Customers plug their own equipment into a robot base at two sockets, one for 24 V and one for Ethernet. The bracket holds both upright, facing forward. Datum: middle of its front face, at the top of the frame it stands on.

- Frame bar: 19 to 49 mm behind the front face; two M4 threads at ±25 mm, 33 mm behind. The same screws hold a small flanged socket on top.
- Two other screws lie under the bar at ±70 mm, 36 mm behind. A key must reach them.
- Outlets: centred at ±63 mm, 20 mm up; bodies 20.6 x 12.6 mm; flanges 38 mm wide behind the panel, each with M3 screws 30 mm apart. Behind the Ethernet outlet sits its lead's plug, 13.7 mm wide, from 28 to 42 mm behind the front face.
- Plugging in pushes with about 50 N.
- It rises through an opening 170 mm wide, under a plate 38 mm up.

200 a year, indoors.

An upright face on a flat foot is one fold. I laser cut it from 2 mm S235 and bend it.

The two outlets' flanges reach 82 mm from the middle, so the bracket is 166 mm wide. That backs them fully and leaves 2 mm to each side of the opening. It is 35 mm high, 3 mm below the plate.

The foot runs back 42 mm, because the bar starts 19 mm behind the face and the screws lie at 33 mm. A push of 50 N at 20 mm height bends the fold with 1,000 N mm over 111 mm³, or 9 MPa against a yield of 235 MPa, so 2 mm is strong enough without side gussets.

The outlets sit in windows of 21.2 x 13.2 mm, with 0.3 mm of play all round. Their M3 screws pass 3.4 mm holes. Two 6 mm holes in the foot let a key through to the screws under the bar, so the bracket can stay on while they are turned. On the Ethernet side the lead's plug reaches 69.9 mm from the middle and covers part of the hole at 70 mm, so pull that plug and move its lead aside first.

The model, in build123d:

```python
"""Outlet bracket. The front face lies on y = 0."""

from build123d import *

DECK_Z = 209
DECK_T = 3
POSTS = [(s * x, y) for x, y in ((75, -100), (111, 116)) for s in (1, -1)]
FRAME_T = 5
FRAME_BAR = 30
FRAME_Z = DECK_Z - DECK_T - FRAME_T
KEY_HOLE = 6
OUTLET_Y, OUTLET_T, OUTLET_X, OUTLET_H, OUTLET_FOOT = 82, 2, 83, 35, 42
OUTLET_SOCKET_X, OUTLET_SOCKET_Z, OUTLET_SCREW_X = 63, DECK_Z + 17, 15
SHELL_SOCKET_Y = 115
SHELL_SOCKET_PITCH = 50
OUTLET_SCREWS = [(s * SHELL_SOCKET_PITCH / 2, SHELL_SOCKET_Y) for s in (1, -1)]
COMPUTER_AT = (0, 78)
COMPUTER_PITCH = (140, 80)
ROUTER_AT = (0, -58)
ROUTER_PITCH = (112, 28)
DRIVE_AT = (0, -151)
DRIVE_PITCH = (120, 85)
BOARD_AT = (0, -126)
BOARD_HOLES = [(s * x, y) for x, y in ((66, -34), (50, 34)) for s in (1, -1)]
CLEAR = {3: 3.4, 4: 4.5, 5: 5.5, 6: 6.6, 8: 9}
LOW = (Align.CENTER, Align.CENTER, Align.MIN)
CUT = Mode.SUBTRACT
SIDES = (1, -1)
Z = Vector(0, 0, 1)


def grid(pitch, at=(0, 0)):
    """The four corners of a hole pattern."""
    return [(at[0] + i * pitch[0] / 2, at[1] + j * pitch[1] / 2) for i in SIDES for j in SIDES]


def mirrored(points):
    return [(s * x, y) for x, y in points for s in SIDES]


def outline(corners, plane=Plane.XY):
    """A sketch through corners (u, v) or (u, v, radius)."""
    with BuildSketch(plane) as sketch:
        with BuildLine():
            Polyline(*[c[:2] for c in corners], close=True)
        make_face()
        for u, v, *radius in corners:
            if radius:
                fillet(sketch.vertices().sort_by_distance((u, v, 0))[0], radius[0])
    return sketch.sketch


def folded(line, thickness, plane):
    """The section of sheet folded along a middle line; the inside radius is one thickness."""
    points = [Vector(*p) for p in line]
    ways = [(b - a).normalized() for a, b in zip(points, points[1:])]
    faces = []
    for side in SIDES:
        shifts = [Z.cross(w) * (side * thickness / 2) for w in ways]
        bends = [(*tuple(p + (m + n) / (1 + a.dot(b)))[:2], thickness * (1 if a.cross(b).Z * side > 0 else 2)) for p, m, n, a, b in zip(points[1:], shifts, shifts[1:], ways, ways[1:])]
        faces += [tuple(points[0] + shifts[0])[:2], *bends, tuple(points[-1] + shifts[-1])[:2]][::side]
    return outline(faces, plane)


def rod(d, z0, z1, at=((0, 0),), mode=Mode.ADD):
    with Locations(*[(x, y, z0) for x, y in at]):
        Cylinder(d / 2, z1 - z0, align=LOW, mode=mode)


def bore(d, z0, z1, at=((0, 0),)):
    rod(d, z0, z1, at, CUT)


DRIVE_SCREWS = grid(DRIVE_PITCH, DRIVE_AT)
TRAY_UNIT_SCREWS = grid(COMPUTER_PITCH, COMPUTER_AT) + grid(ROUTER_PITCH, ROUTER_AT)
BOARD_SCREWS = [(BOARD_AT[0] + x, BOARD_AT[1] + y) for x, y in BOARD_HOLES]
UNDER_FRAME = [(x, y) for x, y in BOARD_SCREWS + DRIVE_SCREWS + TRAY_UNIT_SCREWS if any(abs(y - post[1]) < FRAME_BAR / 2 for post in POSTS)]

t = OUTLET_T
with BuildPart() as bracket:
    extrude(folded([(OUTLET_FOOT, t / 2), (t / 2, t / 2), (t / 2, OUTLET_H)], t, Plane.YZ), OUTLET_X, both=True)
    bore(CLEAR[4], 0, t, [(x, y - OUTLET_Y) for x, y in OUTLET_SCREWS])
    bore(KEY_HOLE, 0, t, [(x, y - OUTLET_Y) for x, y in UNDER_FRAME if y > 0])
    with BuildSketch(Plane.XZ.shift_origin((0, 0, OUTLET_SOCKET_Z - FRAME_Z - FRAME_T))):
        with Locations(*mirrored([(OUTLET_SOCKET_X, 0)])):
            RectangleRounded(21.2, 13.2, 1.5)
            with GridLocations(2 * OUTLET_SCREW_X, 0, 2, 1):
                Circle(CLEAR[3] / 2)
    extrude(amount=-t, mode=CUT)

result = bracket.part
```
